- The turning arm at the top of a camera gimbal. It carries the pan motor's base and, behind it, a slide from which everything else hangs. 40 a year.
- Datum: pan axis and the arm's underside, z = 0; x forward.
- Motor: 47 across, 33 high, base at z = 33.5 with a 42 mm rim and four M3 on a 22 mm square. Its leads leave downward at x = −18.5. A fixed hub sits on its top.
- Slip ring below the motor: 8 mm pilot, 24 mm flange, two M2.5 at y = ±9.3, body 16 long.
- Cover on the underside: 2 thick, reaching back to x = −30, two M2.5 at y = ±22.5.
- Slide: 14.8 wide, reaching forward to x = −30, drawn back up to 40 mm. Two M4 screws enter its right side at x = −38 and −52, z = 26.
- The post on the slide starts at x = −100.
- Load: 2.3 kg, up to 7 g in a landing.

Two rooms back to back suit the job: a barrel above for the motor, and a chamber below for slip ring and leads, with a 3 mm floor between. The barrel is 53 mm outside with a 49 mm bore, and a 42.05 mm step centres the motor.

A beam 20 wide and 33 high runs back to x = −99.5, just short of the post. Its 15 mm channel guides the slide and opens into the chamber, so leads pass straight through. A 4.4 mm slot in the right wall, 54 mm between end centres, gives the two screws their 40 mm of travel.

A 7 g landing puts at most about 13 N m on the beam, near 12 MPa with 2.5 mm walls. Stiffness and cutter reach decide the walls.

I mill it from solid 6061 with 5 mm corners in the chamber. Two threaded lobes under the barrel take a cover. At 40 a year a casting would not repay its pattern.

CAD program (build123d, mm):

```python
"""Pan arm. The pan axis is z; the underside lies at z = 0."""

from math import hypot
from build123d import *

PITCH = {2.5: 0.45, 3: 0.5, 4: 0.7, 5: 0.8, 6: 1, 6.35: 1.27}
CLEAR = {2.5: 2.8, 3: 3.3, 4: 4.4}
RUN_OUT = 3  # pitches of plain hole under a blind thread
ARM_Z = 376
HUB_T = 1.52
MOUNT_T = 1.9
CLAMP_H = 15
HUB_LOW_Z = ARM_Z - CLAMP_H - HUB_T
MOTOR_BASE_D = 42
CARRIER_DROP = 20
DAMPER_H = 12
CARRIER_Z = HUB_LOW_Z - CARRIER_DROP - MOUNT_T
GIMBAL_PLATE_Z = CARRIER_Z + MOUNT_T + DAMPER_H
DRIVE_H = 33
DRIVE_SQUARE = 22
DRIVE_LEAD_R = 18.5
BARREL_D, BARREL_BORE, BARREL_FLOOR, BARREL_DEPTH, LEAD_HOLE = 53, 49, 3, DRIVE_H - 1, 6
MILL_R = 5
BASE_PILOT, BASE_PILOT_H = MOTOR_BASE_D + 0.05, 1  # a step in the barrel's floor centres the motor
PAN_HUB_H = 24
PAN_LOW_Z, PAN_BEAM_W, PAN_BEAM_H = 261, 20, 33
PAN_SEAT = GIMBAL_PLATE_Z - PAN_HUB_H - DRIVE_H - PAN_LOW_Z
PAN_CEILING = PAN_SEAT - BARREL_FLOOR
PAN_BEAM_L = 99.5
PAN_CHANNEL_W = 15
PAN_TRAVEL = 40
SLIDE_SCREW_X = (-38, -52)
SLIDE_SCREW_Z = 26
SLIP_RING_SCREW_Y, SLIP_RING_HOLE, LOBE_R, LOBE_D = 9.3, 8, 22.5, 8
FOOT = (Align.CENTER, Align.CENTER, Align.MIN)
HEAD = (Align.CENTER, Align.CENTER, Align.MAX)


def facing(point, normal):
    """A place whose z axis points out of a face."""
    return Plane(origin=point, z_dir=normal).location


def square(side):
    return [(x * side / 2, y * side / 2) for x, y in ((1, 1), (-1, 1), (-1, -1), (1, -1))]


DRIVE_HOLES = square(DRIVE_SQUARE)
SLIP_RING_SCREWS = [(0, SLIP_RING_SCREW_Y), (0, -SLIP_RING_SCREW_Y)]
PAN_COVER_SCREWS = [(0, LOBE_R), (0, -LOBE_R)]


def hole(d, depth):
    Cylinder(d / 2, depth, align=HEAD, mode=Mode.SUBTRACT)


def blind_thread(d, depth):
    hole(d, depth)
    hole(d - PITCH[d], depth + RUN_OUT * PITCH[d])


def holes(points, d):
    """Round holes in the open sketch."""
    with Locations(*points):
        Circle(d / 2, mode=Mode.SUBTRACT)


def at_radius(vertices, r):
    return [v for v in vertices if abs(hypot(v.X, v.Y) - r) < 0.01]


def motor_room(depth):
    """A barrel's bore with the motor's pilot in its floor, from the open part's present place."""
    hole(BARREL_BORE, depth - BASE_PILOT_H)
    hole(BASE_PILOT, depth)


def keyhole(width, length, turn):
    """A barrel's circle with a straight beam, blended in."""
    with BuildSketch() as outline:
        Circle(BARREL_D / 2)
        with Locations(Rot(0, 0, turn)):
            Rectangle(length, width, align=(Align.MIN, Align.CENTER))
        fillet(at_radius(outline.vertices(), BARREL_D / 2), 1.4 * MILL_R)
    return outline.sketch


def pan_chamber():
    """Room for the slip ring and the leads, and the channel that the slide runs in."""
    with BuildSketch() as chamber:
        Circle(BARREL_BORE / 2)
        Rectangle(PAN_BEAM_L + 2 * MILL_R, PAN_CHANNEL_W, align=(Align.MAX, Align.CENTER))
        holes(PAN_COVER_SCREWS, LOBE_D)
        fillet(chamber.vertices(), MILL_R)
    return chamber.sketch


def pan_slot():
    """In the beam's right wall, for the slide's two screws; y is up."""
    with BuildSketch() as slot:
        with Locations(((sum(SLIDE_SCREW_X) - PAN_TRAVEL) / 2, SLIDE_SCREW_Z)):
            SlotCenterToCenter(SLIDE_SCREW_X[0] - SLIDE_SCREW_X[1] + PAN_TRAVEL, CLEAR[4])
    return slot.sketch


with BuildPart() as arm:
    extrude(keyhole(PAN_BEAM_W, PAN_BEAM_L, 180), amount=PAN_BEAM_H)
    Cylinder(BARREL_D / 2, PAN_SEAT + BARREL_DEPTH, align=FOOT)
    with Locations((0, 0, PAN_SEAT + BARREL_DEPTH)):
        motor_room(BARREL_DEPTH)
    extrude(pan_chamber(), amount=PAN_CEILING, mode=Mode.SUBTRACT)
    with BuildSketch(Plane.XY.offset(PAN_CEILING)):
        Circle(SLIP_RING_HOLE / 2)
        for points, d in ((DRIVE_HOLES, CLEAR[3]), (SLIP_RING_SCREWS, 2.5), ([(-DRIVE_LEAD_R, 0)], LEAD_HOLE)):
            with Locations(*points):
                Circle(d / 2)
    extrude(amount=BARREL_FLOOR + BASE_PILOT_H, mode=Mode.SUBTRACT)
    with Locations(*[facing((x, y, 0), (0, 0, -1)) for x, y in PAN_COVER_SCREWS]):
        blind_thread(2.5, 6)
    with BuildSketch(Plane.XZ):
        add(pan_slot())
    extrude(amount=PAN_BEAM_W / 2, mode=Mode.SUBTRACT)

result = arm.part
```
